A small camera watches the weld through the mirrors of a laser head. It needs a holder on top of the head.

- Camera: 21.9 mm across and 100 mm long, lead at the rear. Its front must stand 50 mm above the head's top face.
- The head offers an M30 x 1 thread, 8 mm deep, round the line of sight.
- The camera is turned until its picture is upright, then held there.
- A clear view of about 15 mm is needed below the camera.
- The neighbours leave a room 70 mm across.
- The arm swings the head fast; spatter and dust fly about.
- Yearly need: 120 pieces.

Camera, thread and line of sight share one axis, so the holder is turned from 6061 bar and bored through. The camera drops into a 22 mm bore and stands on a step 50 mm above the seat. Below the step the bore is 16 mm, which keeps the view clear.

The tube is 153 mm high, so the camera's rear lies 3 mm inside the rim, protected all along its length. A tapped M4 hole at 60 mm takes a set screw that holds the camera at any angle. The wall there is 8 mm thick, enough for the thread.

At the foot the tube is 46 mm across, for a broad shoulder on the head. It steps down to 38 mm and then tapers to 29 mm, which takes weight off the free end, where it has the longest lever on the thread. The threaded stub is 7 mm long, so the shoulder seats before the thread ends. It is anodised.

The part in FreeCAD (millimetres):

```python
"""Camera tube."""

import FreeCAD as App
import Part
from FreeCAD import Vector

LEAD_IN = 0.5

PORT_THREAD, PORT_STUB = 30, 7
APERTURE = 16
CAMERA_TUBE_H = 153
CAMERA_D = 22
CAMERA_SEAT = 50
CAMERA_SET = 60


def turned(profile):
    """Revolves a profile of (diameter, z) about the z axis."""
    points = [Vector(d / 2, 0, z) for d, z in profile]
    half = Part.Face(Part.makePolygon([*points, points[0]]))
    return half.revolve(Vector(0, 0, 0), Vector(0, 0, 1), 360)


def stub(thread, length):
    """A fine thread below z = 0, with its relief and chamfer."""
    return [(thread - 1.6, 0), (thread - 1.6, -2), (thread, -2), (thread, 0.7 - length), (thread - 1.4, -length), (0, -length)]


CAMERA_OUTSIDE = [(28, CAMERA_TUBE_H), (29, CAMERA_TUBE_H - 1), (36, 68), (38, 68), (38, 42), (46, 40), (46, 0)]
CAMERA_SCREW_D = 4
CAMERA_TUBE_BORE = [
    (0, CAMERA_TUBE_H),
    (CAMERA_D + 2 * LEAD_IN, CAMERA_TUBE_H),
    (CAMERA_D, CAMERA_TUBE_H - LEAD_IN),
    (CAMERA_D, CAMERA_SEAT),
    (APERTURE, CAMERA_SEAT),
    (APERTURE, -8),
    (0, -8),
]

tube = turned([(0, CAMERA_TUBE_H), *CAMERA_OUTSIDE, *stub(PORT_THREAD, PORT_STUB)])
tube = tube.cut(turned(CAMERA_TUBE_BORE))

# The set screw's hole runs from inside the bore out through the +Y wall
screw_y = CAMERA_OUTSIDE[3][0] / 2 - CAMERA_D / 2
tube = tube.cut(Part.makeCylinder(CAMERA_SCREW_D / 2, CAMERA_D / 2 + 1, Vector(0, screw_y, CAMERA_SET), Vector(0, 1, 0)))

result = tube
Part.show(result)
```
